- Swings a wire-pressing roller toward and away from a round, driven blade on a fixed axis, outside the wall of a small feeder.
- Datum: the pivot's axis, and the face of a shim on the wall.
- Pivot shaft: 5.95 in diameter. It must turn the part with 1.4 N m and never slip.
- Roller pin: 3.00 in diameter, parallel to the pivot, 30 in front of it and 46 above.
- The roller's gear begins 4.5 from the shim. Inside it, a bearing's inner ring (4.3 across) needs support at 9.0; the outer ring must stay free.
- A fixed block is in the way, from 2 in front of the pivot to 9 behind it, and from 6 to 24 above it.
- The swing is 6.4 degrees, roller forward. The roller pushes back with 30 N.
- 400 a year.

A straight bar from pivot to pin would run into the block, so the arm is cranked. It goes 18 straight forward under the block, then up to the pin. At 11 wide its top edge passes 0.5 below the block, and the swing moves the knee down, away from it.

It is milled from 6061 plate, 4 thick, which leaves 0.5 to the gear. A boss of 4.2 stands 5 further out round the pin hole. It passes through the roller's bore and touches only the inner ring. It also makes the pin's seat 9 long, which an overhung roller needs.

Both holes are press fits: 5.92 for the shaft, a press of 0.03, and 2.99 for the pin, a press of 0.01. For the pin, 0.03 would be too tight. The boss's wall is only 0.6, and 0.03 on 3 would stretch it by 1% at the bore, where 6061-T6 yields at 0.4%. A press of 0.01 stretches the bore by 0.3% and still holds the pin, which carries no torque. The shaft's hole can take more: 0.03 on 5.95 stretches it by 0.5%, so a skin round the bore yields, but most of the 2.5 of wall stays elastic and presses on the shaft with about 130 MPa. Reaming both holes in one set-up keeps the axes parallel, so the wire stays under the blade. The shaft's press carries the 30 × 46 = 1.4 N m without a screw, for which there is no room beside the gear: at a friction of 0.1, over the 3.6 of length that the shaft's chamfer leaves, it holds π/2 × 5.95² × 3.6 × 130 × 0.1 = 2.6 N m.

The model, in CadQuery:

```python
"""Roller arm. The origin is on the pivot's axis, in the plate's outer face, 4 from the shim; +X points to the shim, -Y to the front and +Z up."""

import math
import cadquery as cq

PRESS = 0.01  # of the pin; light, as the boss's wall is only 0.6
FEED_Z = 646
BLADE_Y = 562
GEAR_MODULE = 1
GEAR_TEETH = 18
GEAR_T = 4
ROLLER_Y = BLADE_Y - GEAR_MODULE * GEAR_TEETH
ROLLER_L = 14.5
ROLLER_BEARING = (3, 7, 3)  # 683: bore, outside and width
ROLLER_BEARING_W = (GEAR_T + 0.5, ROLLER_L - ROLLER_BEARING[2])
ROCKER_Y = 574
ROCKER_SHAFT_Z = 600
SWING_T = 4
SWING_W = 11
SWING_KNEE = -18
ROCKER_GRIP = 5.92


pin, boss = (ROLLER_Y - ROCKER_Y, FEED_Z - ROCKER_SHAFT_Z), 0.5 + ROLLER_BEARING_W[0]

r = SWING_W / 2
rise = math.atan2(pin[1], pin[0] - SWING_KNEE)  # of the arm from the knee to the pin
along = (r * math.cos(rise), r * math.sin(rise))
across = (along[1], -along[0])
corner = (SWING_KNEE + r / math.tan(rise / 2), r)  # inside the knee

# cranked under the fixed block
arm = (
    cq.Workplane("YZ")
    .moveTo(0, -r)
    .threePointArc((r, 0), (0, r))
    .lineTo(*corner)
    .lineTo(pin[0] + across[0], pin[1] + across[1])
    .threePointArc(
        (pin[0] + along[0], pin[1] + along[1]),
        (pin[0] - across[0], pin[1] - across[1]),
    )
    .lineTo(SWING_KNEE - across[0], -across[1])
    .tangentArcPoint((SWING_KNEE, -r), relative=False)
    .close()
    .extrude(SWING_T)
    .edges("|X")
    .edges(cq.selectors.NearestToPointSelector((SWING_T / 2, *corner)))
    .fillet(5.5)
)
arm = arm.cut(cq.Workplane("YZ").circle(ROCKER_GRIP / 2).extrude(SWING_T))
arm = arm.cut(cq.Workplane("YZ", origin=(0, *pin)).circle((3 - PRESS) / 2).extrude(SWING_T))

# bears on the inner ring only
arm = arm.union(
    cq.Workplane("YZ", origin=(0, *pin))
    .circle(4.2 / 2)
    .circle((3 - PRESS) / 2)
    .extrude(-boss),
    clean=False,
)

result = arm
```
